Design the hinge pin for one side of a tilting sheet-metal cradle. It is fixed for good to the cradle's wall, which is 1.5 mm stainless sheet with a 6 mm hole; nothing may stand out on the inner face, where a cassette goes.

From the wall's outer face as zero, a flanged plain bush begins at 1.8 mm and ends at 7.8 mm. Its flange is 15 mm across and its bore is 8 E10. The housing behind it is open to 9.8 mm. The cradle should have 0.3 mm of end play on each side, taken between the bush's flange and your part.

It swings 90 degrees, dry, in a clean room. Someone leaning on the open cradle puts 275 N on the pin, square to its axis. 600 a year.

The pin is welded to stainless sheet, so it is 304, turned from bar. A 5.9 mm spigot, 1.5 mm long, fills the wall's hole and ends flush inside, where it is TIG welded.

A 14 mm flange lies against the wall and spreads the load into the thin sheet. At 1.5 mm thick it leaves just the 0.3 mm of end play to the bush.

The journal is 7.92 mm across, at least 0.1 mm under the bore, because two pins on a welded cradle are never quite in line. It is 7 mm long with a 0.4 mm chamfer, so its full diameter still reaches the bush's far end when the cradle has moved 0.3 mm away. The load acts 4.8 mm from the wall, where the spigot is the thinnest section. Even if the spigot carries it alone, that is 275 × 4.8 / 20 mm³ = 66 MPa, well below the 205 MPa yield of 304. The bush sets the diameter, not the stress.

The model, in build123d:

```python
"""Pivot stub. Reaches from the wall into the pivot block's bush"""

from build123d import *

lead_in = 0.4
edge_break = 0.3
pivot_d = 7.92
pivot_l = 7
pivot_flange_d = 14
pivot_flange_t = 1.5
sheet_t = 1.5
spigot_d = 5.9


def outline(plane, corners):
    """A sketch on the plane through the corners, rounded where they name a radius."""
    with BuildSketch(plane) as sketch:
        Polygon(*[c[:2] for c in corners], align=None)
        for u, v, radius in (c for c in corners if len(c) == 3):
            fillet(sketch.vertices().sort_by_distance((u, v, 0))[0], radius)
    return sketch.sketch


def spigot():
    """Half section of the end that is welded into the cradle's wall, whose outer face is Z = 0."""
    return [(0, -sheet_t), (spigot_d / 2 - edge_break, -sheet_t), (spigot_d / 2, edge_break - sheet_t), (spigot_d / 2, 0)]


tip = pivot_flange_t + pivot_l
with BuildPart() as stub:
    section = [*spigot(), (pivot_flange_d / 2, 0), (pivot_flange_d / 2, pivot_flange_t), (pivot_d / 2, pivot_flange_t),
               (pivot_d / 2, tip - lead_in), (pivot_d / 2 - lead_in, tip), (0, tip)]
    revolve(outline(Plane.XZ, section), Axis.Z)

result = stub.part
```
